A hollow column needs its front closed between side walls 330 mm apart, from the foot plate to a cap 2,698 mm above it; 40 are needed a year. Measured from the foot plate and the column's centreline, catch blocks 100 mm wide and 50 high sit on the outer face at 653 mm and at six further steps of 275, each to take 32 kN downward from a pawl, whose 15 mm wide toe also pushes the wall inward with up to 13 kN over the 15 mm above the block, while a counterweight slides along the inner face. At the top it must clear two 20 mm cheeks that hang 50 mm below the cap with their outer faces 163 mm off centre, and a shaft level with the cap's underside, 44 mm in front of the outer face, which carries 122 mm sheaves, 20 wide, at 100 mm either side and a 100 mm chain sprocket in the middle.

The wall is mostly a long strip with a busy top edge, so I laser-cut it from 10 mm S235. At 330 mm wide it fits between the side walls and is welded to them down both edges. Well below a catch block its 32 kN spreads to 32,000 / (330 x 10) = 10 MPa. At the block it is more: the load lands midway on the block's 15 mm thickness, 7.5 + 5 = 12.5 mm in front of the wall's mid-plane, and bends the wall with 32,000 x 12.5 = 400,000 N mm. Half of that goes up the wall and half down. Over the block's 100 mm width this makes 200,000 / (100 x 10 x 10 / 6) = 120 MPa, and with 32,000 / (100 x 10) = 32 MPa of thrust 152 MPa, against a yield point of 235 MPa.

The toe's push is worse. On a spot 15 mm square, as good as a circle of 8.5 mm radius, 13 kN bends a long plate with fixed edges to 3 x 13,000 / (2 x 3.14 x 10 x 10) x 1.3 x ln(2 x 330 / (3.14 x 8.5)) = 260 MPa. That is past the yield point, so the wall can take a dent there. It doesn't give way: even with edges free to turn, it takes about 2 x 3.14 x 235 x 10 x 10 / 4 = 37,000 N to push it in. After a catch the wall must be checked for a dent before the counterweight runs again.

A 122 mm sheave cuts the outer face down to 42 mm below its shaft. Three notches 40 mm wide and 55 deep therefore leave 13 mm under the sheaves and 10 mm on each side. The sprocket is smaller and gets the same notch. Each top corner loses 24 x 55 mm, which gives a cheek 2 mm on both faces and 5 mm below.

There are no holes, so nothing stands in the counterweight's way inside.

The part in FreeCAD (millimetres):

```python
"""Column front wall. Notched for the cap's cheeks, the sheaves and the sprocket.

y runs up from the floor, so the top of the foot plate is y = 132; the outer face is z = 10."""

import FreeCAD as App
import Part
from FreeCAD import Vector

PLATE = 20
CHANNEL_H = 80
DECK_T = 12
DECK_Z = CHANNEL_H + DECK_T
COLUMN_L = 350
WALL = 10
COLUMN_Z, COLUMN_TOP = DECK_Z + 2 * PLATE, 2850
WALL_TOP = COLUMN_TOP - PLATE
INNER_X = COLUMN_L / 2 - WALL
ROPE_X = 100
CAP_PLAY = 2


def centred(length, width, r=0, at=(0, 0)):
    """A cutter centred on at, through the wall, with its upright edges rounded to r."""
    corner = Vector(at[0] - length / 2, at[1] - width / 2, -1)
    block = Part.makeBox(length, width, WALL + 2, corner)
    if r:
        upright = [e for e in block.Edges if e.BoundBox.ZLength > WALL]
        block = block.makeFillet(r, upright)
    return block


notches = [centred(2 * (PLATE + 2 * CAP_PLAY), 110, 0, (side * INNER_X, WALL_TOP)) for side in (-1, 1)]
notches += [centred(40, 110, 5, (x, WALL_TOP)) for x in (-ROPE_X, 0, ROPE_X)]

wall = Part.makeBox(2 * INNER_X, WALL_TOP - COLUMN_Z, WALL, Vector(-INNER_X, COLUMN_Z, 0))

result = wall.cut(notches)
Part.show(result)
```
